We need the contact for the plus end of an AA cell in a toy's battery box. It passes up to 1 A to a soldered lead and should press on the cell with at least 1 N.

Measure down from the bay's roof and out from its end wall. The box has a slot against the end wall, 12.5 mm wide and 0.4 mm deep, open from below, and an opening in the roof, 3.3 x 1 mm, for the connection. The cell's axis is 7.5 mm below the roof. Its pip, Ø5.1, ends 0.8 mm from the wall. Two shoulders, 6 mm apart, stop the cell's body 2 mm from the wall, and also stop a cell that is put in backwards; the contact must not reach that one. Parents change cells for years, and cells may leak a little. 200,000 a year.

A single stamped strip does it all: 0.25 mm stainless 301, rolled spring-hard, nickel plated for soldering and contact. It is 12.4 mm wide, and barbs of 0.35 mm on both edges bite into the slot, so it needs no other fixing. A 3 mm tab with a Ø1.2 hole goes up through the roof for the lead.

The spring is a tongue cut from the strip, 10.3 mm long, tapering from 5.5 to 2.5 mm so that it bends along its whole length. In place it leans out by 3.2°. It is formed 4.6° further, so the pip pushes it back by about 0.8 mm; on a firm root, at 3.6 N/mm, that would be 2.9 N. But the strip beside the tongue, just as thin, bends too. Together they give about 1.9 N/mm, so about 1.5 N, with 260 MPa at the root. The spring at the cell's other end pushes with only about 1.2 N, at 0.8 N/mm, so the cell eases off its shoulders by about 0.1 mm, and both ends settle at about 1.3 N.

That is why the root stands 4.2 mm above the strip's loose foot. A tongue 3 mm longer, with the same tip but its root down at the foot, would give 0.9 N/mm at best. Pushed back as far, it would press with about 0.7 N and miss the 1 N by about 0.3 N.

Free, its tip stands about 1.6 mm from the wall. A reversed cell stops at 2 mm and touches nothing.

CAD program (build123d, mm):

```python
"""Plus contact, drawn as it sits, with its tongue pushed back by the pip.

Y is up, with the bay's roof at 48.3; Z runs from the end wall toward the cell, whose axis is at X = 0.
"""

from build123d import *

BAY_ROOF = 48.3
STRIP = 0.25
CONTACT_WIDTH = 12.4
CONTACT_FOOT = 29.3
TAB = (3, 5.5)
BARB, BARB_LEVELS = (0.35, 1.6), (42.5, 45.5)
TONGUE, TONGUE_TIP, TONGUE_ROOT, TONGUE_GAP, TONGUE_RADIUS, TAB_HOLE = (5.5, 10.3), 2.5, 33.5, 0.6, 1.5, (1.2, 52.3)
PLUS = (3.2, 4.6)


def rounded(corners):
    """A polygon of (x, y, radius)."""
    with BuildSketch() as outline:
        with BuildLine():
            Polyline([corner[:2] for corner in corners], close=True)
        make_face()
        for x, y, radius in corners:
            if radius:
                fillet(outline.vertices().sort_by_distance((x, y, 0))[0], radius)
    return outline.sketch


def contact_outline(xs):
    """Barbs on both edges bite into the slot; a strip for one cell has a solder tab."""
    half, top = CONTACT_WIDTH / 2 + max(xs), BAY_ROOF + TAB[1]
    barbs = [(half + out, level + up, 0) for level in BARB_LEVELS for out, up in ((0, 0), (BARB[0], 0.2), (0, BARB[1]))]
    side = [(half, CONTACT_FOOT, 0.5), *barbs, (half, BAY_ROOF, 0.5), *([(TAB[0] / 2, BAY_ROOF, 0.15), (TAB[0] / 2, top, 0.8)] if len(xs) == 1 else [])]
    return side + [(-x, y, radius) for x, y, radius in side[::-1]]


def tongue_outline(x, gap=0):
    """A tongue in the flat, or its window; it tapers, so that it bends evenly along its length."""
    root, tip, end = TONGUE[0] / 2 + gap, TONGUE_TIP / 2 + gap, TONGUE_ROOT + TONGUE[1] + gap
    return [(x + root, TONGUE_ROOT), (x + tip, end), (x - tip, end), (x - root, TONGUE_ROOT)]


def tongue(x, angle):
    with BuildPart() as leaf:
        with BuildSketch(Plane.YZ.offset(x)):
            with BuildLine():
                bend = JernArc((TONGUE_ROOT, STRIP / 2), (1, 0), TONGUE_RADIUS + STRIP / 2, angle)
                PolarLine(bend @ 1, TONGUE[1] - bend.length, angle)
            trace(line_width=STRIP)
        extrude(amount=TONGUE[0] / 2, both=True)
        with BuildSketch():
            Polygon(*tongue_outline(x), align=None)
        extrude(amount=TONGUE[1], mode=Mode.INTERSECT)
    return leaf.part


tongues = [(0, PLUS)]

with BuildPart() as strip:
    with BuildSketch():
        add(rounded(contact_outline([x for x, _ in tongues])))
        with Locations((0, TAB_HOLE[1])):
            Circle(TAB_HOLE[0] / 2, mode=Mode.SUBTRACT)
        for x, _ in tongues:
            Polygon(*tongue_outline(x, TONGUE_GAP), align=None, mode=Mode.SUBTRACT)
    extrude(amount=STRIP)
    add([tongue(x, angle) for x, (angle, _) in tongues])

result = strip.part
```
